The indoor half of a magnetic window cleaner is moved by a T-shaped handle. This part is its stem and the underside of its head. Heights are from the glass, on the handle's centre.

- Foot: a seat at Z 21.5 for an outline of 49 × 30.5 mm, R5, with 0.4 mm of gap round it. Inside it a plinth, 44.6 × 26.1 mm, rises to Z 24.5.
- Two 2.9 mm thread-forming screws come up through the plinth at X ±16.5 and stand 9.5 mm above it.
- Cap: rim 70 × 50 mm, R15, at Z 43.5, with a 1.1 mm skirt and a rebate 2.25 mm deep. Four tabs, 8 × 1.4 mm, hang at (±6, ±9.5) to Z 29.75. Their eyes are 4 mm wide, from Z 32.75 to 35.55.
- At least 15 mm for fingers above the body, whose top is at Z 22.5.
- Loads: 200 N pull, 200 N push, 30 N sideways at Z 51.5, and 5 N m of twist about the stem, which parts the two halves of the cleaner when their magnets meet without the storage spacer.
- Wet hands; no fixings in view; 100,000 a year.

The neck must carry the hand's loads to two screws and leave the fingers free. It is a hollow ABS moulding with 2 mm walls, parted round the tray's rim.

The tray's underside is at Z 40.5, which leaves 18 mm over the body. A 5 mm flare joins it to the stem, for strength and comfort. The tray's edge has a narrow band and a steep bevel.

A deck at Z 33 to 35 closes the stem. Two bosses hang from it and stand on the plinth, so a push goes straight down. Each is tied across the stem by a web. At 200 N of pull each screw carries 100 N on about 7.2 mm of full thread, or 1.5 MPa. The stem's wall fits round the plinth and takes the twist: 5 N m over the 39 mm between the plinth's corners is about 130 N at each of two opposite corners.

Four slots in the deck receive the cap's tabs. Each has a 0.8 mm tooth for the eye, and is 3.2 mm wide so that the tab can spring past. The mould halves shut off in these slots, so no slide is needed.

The part in CadQuery (millimetres):

```python
"""Grip neck."""

import math
import cadquery as cq

EDGE_Z = 18.5
DOME = 4
HALF = EDGE_Z + DOME  # top of the body
WALL = 2
SIDE = 2.3
RIB = 1.2
DRAFT = 1
RIB_DRAFT = 0.5
PLAY, SKIRT, LIP, LEAD_IN = 0.2, 1.1, 2, 0.3  # the step joint at each seam
GRIP_SCREW_L = 13
GRIP_CLAMP = 3.5
TIP_ROOM = 0.6
PILOT = 2.3
BOSS_D = 6.4
NECK_L = 49
NECK_W = 30.5
NECK_R = 5
GRIP_L, GRIP_W, GRIP_R, TRAY_EDGE, TRAY_BAND, TRAY_BEVEL = 70, 50, 15, 0.5, 1.2, 15
TRAY_Z = 40.5
GRIP_SEAM_Z = 43.5
FLARE_R, NECK_Z, PLINTH_Z, DECK_Z = 5, HALF - 1, HALF + 2, 33
GRIP_SCREWS = [(-16.5, 0), (16.5, 0)]
TAB_X, TAB_Y, TAB_W, TAB_T = 6, 9.5, 8, 1.4  # the cap's four snap tabs
EYE_W = 4
TOOTH = 0.8
SLOT_W = 3.2


def oblong(z, length, width, radius=0, at=((0, 0),)):
    """A sketch of rounded rectangles at height z."""
    sketch = cq.Sketch().push(at).rect(length, width).reset()
    if radius:
        sketch = sketch.vertices().fillet(radius).reset()
    return cq.Workplane("XY", origin=(0, 0, z)).placeSketch(sketch)


def discs(z, d, at=((0, 0),)):
    return cq.Workplane("XY", origin=(0, 0, z)).pushPoints(at).circle(d / 2)


def neck_plan(z, inset=0):
    return oblong(z, NECK_L - 2 * inset, NECK_W - 2 * inset, max(NECK_R - inset, 0.5))


def grip_plan(z, inset=0):
    return oblong(z, GRIP_L - 2 * inset, GRIP_W - 2 * inset, GRIP_R - inset)


def tab_spots(y):
    return [(sx * TAB_X, sy * y) for sx in (-1, 1) for sy in (-1, 1)]


def level(part, z):
    """The edges of a part that lie at height z."""
    return part.edges().filter(
        lambda e: abs(e.BoundingBox().zmin - z) < 1e-3 and abs(e.BoundingBox().zmax - z) < 1e-3
    )


def lean(height, angle=DRAFT):
    return height * math.tan(math.radians(angle))


def pilots(z, depth, spots):
    """Cored pilot holes of the screws, each with a lead-in."""
    r = PILOT / 2
    hole = (
        cq.Workplane("XZ")
        .polyline([(0, 0), (r + LEAD_IN, 0), (r, LEAD_IN), (r - lean(depth, 0.6), depth), (0, depth)])
        .close()
        .revolve(360, (0, 0, 0), (0, 1, 0))
        .val()
    )
    return (
        cq.Workplane("XY", origin=(0, 0, z))
        .pushPoints(spots)
        .eachpoint(lambda loc: hole.moved(loc), True)
    )


def at_neck(edge):
    return abs(edge.Center().x) < NECK_L / 2 + 1 and abs(edge.Center().y) < NECK_W / 2 + 1


spread = lean(TRAY_Z - NECK_Z)
bowl = (
    grip_plan(GRIP_SEAM_Z + LIP, SIDE)
    .extrude(TRAY_Z + WALL - GRIP_SEAM_Z - LIP, taper=DRAFT)
    .union(neck_plan(TRAY_Z + WALL, WALL - spread).extrude(DECK_Z - TRAY_Z, taper=DRAFT))
)
bowl = level(bowl, TRAY_Z + WALL).filter(at_neck).fillet(FLARE_R + WALL)

# Neck, flare, tray with its band and steep bevel, and lip
neck = (
    neck_plan(TRAY_Z, -spread)
    .extrude(NECK_Z - TRAY_Z, taper=DRAFT)
    .union(grip_plan(GRIP_SEAM_Z).extrude(-TRAY_BAND, taper=DRAFT))
    .union(
        grip_plan(GRIP_SEAM_Z - TRAY_BAND, lean(TRAY_BAND))
        .extrude(TRAY_Z + TRAY_BAND - GRIP_SEAM_Z, taper=TRAY_BEVEL)
    )
)
neck = level(neck, TRAY_Z).filter(lambda edge: not at_neck(edge)).fillet(TRAY_EDGE)
neck = level(neck, TRAY_Z).filter(at_neck).fillet(FLARE_R)
neck = neck.union(grip_plan(GRIP_SEAM_Z, SKIRT + PLAY).extrude(LIP, taper=DRAFT))
neck = level(neck, GRIP_SEAM_Z + LIP).chamfer(LEAD_IN)

# Hollow above and below the deck
neck = neck.cut(bowl).cut(neck_plan(NECK_Z, WALL).extrude(DECK_Z - NECK_Z, taper=RIB_DRAFT))

# Screw bosses stand on the cover's plinth
neck = (
    neck.union(discs(DECK_Z, BOSS_D, GRIP_SCREWS).extrude(PLINTH_Z - DECK_Z, taper=DRAFT))
    .union(
        oblong(DECK_Z, RIB + 0.1, NECK_W - 2, at=GRIP_SCREWS)
        .extrude(PLINTH_Z + 3 - DECK_Z, taper=DRAFT)
    )
    .union(discs(DECK_Z + WALL, BOSS_D, GRIP_SCREWS).extrude(1, taper=DRAFT))
    .cut(pilots(PLINTH_Z, GRIP_SCREW_L - GRIP_CLAMP + TIP_ROOM, GRIP_SCREWS))
)

# Slots for the cap's tabs, each with a tooth that enters the eye
wall_y = TAB_Y + TAB_T / 2
neck = neck.cut(
    oblong(DECK_Z, TAB_W + 0.6, SLOT_W, at=tab_spots(wall_y - SLOT_W / 2)).extrude(WALL)
).union(
    oblong(DECK_Z, EYE_W - 0.6, TOOTH, at=tab_spots(wall_y - TOOTH / 2)).extrude(WALL)
)
neck = (
    level(neck, DECK_Z + WALL)
    .filter(lambda e: abs(abs(e.Center().y) - wall_y + TOOTH) < 0.01)
    .chamfer(0.6)
)

result = neck
```
